A roller's drawbar comes off for shipping, and this is the piece by which the customer bolts it on. Its back lies on the front of a 25 mm square tube that has 9 mm holes for M8 bolts, 50 and 250 mm each side of the middle. On its front it carries a 25 mm square tongue at the middle, and two flat diagonal braces that meet it between 183 and 232.5 mm on each side. In a 1,250 N jerk, the bending of the tube behind can load each outer bolt with 1.5 kN. The bolt heads are 13 mm across flats and need room for a spanner. It works outdoors. Volume is 2,000 a year.

Flat bar is all this joint needs: a plane back to bolt down and a plane front to weld to. I saw it from 30 x 5 mm S355 and drill four 9 mm holes that match the tube's.

The height of 30 mm leaves 2.5 mm above and below the tongue as a land for the weld. The length of 530 mm leaves 10.5 mm of metal beyond each outer hole.

The worst bending is between the brace's end and the outer bolt: 1.5 kN × 17.5 mm = 26 Nm. The section modulus is 30 × 5² / 6 = 125 mm³, so the stress is about 210 MPa. That is too close to yield for S235, and it is why the strip is S355.

The part in CadQuery (millimetres):

```python
"""Mounting strip, lying flat: x runs from its left end, not from the middle; its height is along y and its thickness along z."""

import cadquery as cq

FLAT_T = 5
M8_HOLE = 9
STRIP_L, STRIP_H = 530, 30
STRIP_BOLTS = (-250, -50, 50, 250)
STRIP_HOLES = [STRIP_L / 2 + x for x in STRIP_BOLTS]
length = STRIP_L
width = STRIP_H
thickness = FLAT_T
holes = STRIP_HOLES
hole_d = M8_HOLE

bar = (
    cq.Workplane("XY")
    .box(length, width, thickness, centered=(False, True, True))
    .faces(">Z")
    .workplane(origin=(0, 0, 0))
    .pushPoints([(x, 0) for x in holes])
    .hole(hole_d)
)

result = bar
```
